Between a robot's tool flange and the back plate of its gripper sits an adapter that centres itself on the flange and passes on up to 12 Nm of twist and 19 Nm of bending. The flange is 40 h8 across and 14 mm long, with four M5 threads on a 31.5 mm circle and a 5 mm pin on the same circle that stands 15 mm out of its face and must also enter the gripper's plate; the reducer's fixed face lies 15 mm behind the tool face. For zeroing, a 4 mm gauge must reach a radial hole in the flange, 8 mm behind the face and 113° anticlockwise from the pin as seen from the front, with the adapter in place. The gauge then touches a fixed 4 mm zeroing pin, which stands parallel to the axis, 28.5 mm from it, and ends 5 mm behind the tool face; the adapter must turn past this pin.

Everything here is round about one axis, so the part is turned from 6061-T6, drilled and anodised black.

It is a 50 mm disc, 10 mm thick, so the pin still reaches 5 mm into the gripper's plate. A skirt 13 mm long goes over the flange and stops 2 mm short of the fixed reducer. At 50 mm across it passes the zeroing pin with 1.5 mm to spare. Only its first 4 mm fit the 40 mm diameter. Behind that the bore opens to 41, so the adapter comes off without jamming.

Four 5.5 mm holes let the gripper's own screws clamp both parts to the flange. By friction they hold 4 × 6 kN × 0.15 × 15.75 mm = 57 Nm, against the 12 asked. The pin's hole is 5.2 mm, as the skirt does the centring.

A 5 mm radial hole through the skirt gives the gauge its way. The disc also has a 12 mm hole in its middle.

The model, in CadQuery:

```python
"""Tool adapter."""

import math
import cadquery as cq

FLANGE_X = 75
LEAD = 0.5  # lead-in chamfer
CLEAR_M5 = 5.5
ZERO_A6 = 0
GAUGE_SEAT_D = 4  # H7

# the fixed zeroing pin beside the skirt; angle places it
PIN_D = 4
PIN_RADIUS = 57 / 2
PIN_GAUGE = 67
PIN_ANGLE = 195

# ISO 9409-1-31.5-4-M5
TOOL_FLANGE_D = 40
TOOL_FLANGE_CIRCLE = 31.5
TOOL_FLANGE_PIN = 5

ADAPTER_D = 50
THICK = 10
SKIRT = 13
PILOT = 4

# The skirt centres on the tool flange's 40 h8.
profile = [
    (12, THICK),
    (ADAPTER_D, THICK),
    (ADAPTER_D, 1 - SKIRT),
    (ADAPTER_D - 2, -SKIRT),
    (TOOL_FLANGE_D + 2, -SKIRT),
    (TOOL_FLANGE_D + 1, LEAD - SKIRT),
    (TOOL_FLANGE_D + 1, -PILOT - 1),
    (TOOL_FLANGE_D, -PILOT),
    (TOOL_FLANGE_D, 0),
    (12, 0),
]
blank = (
    cq.Workplane("XZ")
    .polyline([(d / 2, z) for d, z in profile])
    .close()
    .revolve(360, (0, 0), (0, 1))
)

# Tool screws and tool pin
top = cq.Workplane("XY", origin=(0, 0, THICK))
piece = (
    blank.copyWorkplane(top)
    .polarArray(TOOL_FLANGE_CIRCLE / 2, 45, 360, 4)
    .hole(CLEAR_M5)
    .copyWorkplane(top)
    .pushPoints([(0, TOOL_FLANGE_CIRCLE / 2)])
    .hole(TOOL_FLANGE_PIN + 0.2)
)

# Way for the A6 gauge, radially through the skirt
# The angle between a zeroing pin and the radial gauge that it touches
pin_to_gauge = math.degrees(math.asin((PIN_D + GAUGE_SEAT_D) / 2 / PIN_RADIUS))
gauge_angle = math.radians(PIN_ANGLE + ZERO_A6 + pin_to_gauge)
gauge_plane = cq.Plane(
    origin=(0, 0, PIN_GAUGE - FLANGE_X),
    xDir=(-math.sin(gauge_angle), math.cos(gauge_angle), 0),
    normal=(math.cos(gauge_angle), math.sin(gauge_angle), 0),
)
gauge_way = (
    cq.Workplane(gauge_plane)
    .circle((GAUGE_SEAT_D + 1) / 2)
    .extrude(ADAPTER_D / 2 + 1)
)

result = piece.cut(gauge_way)
```
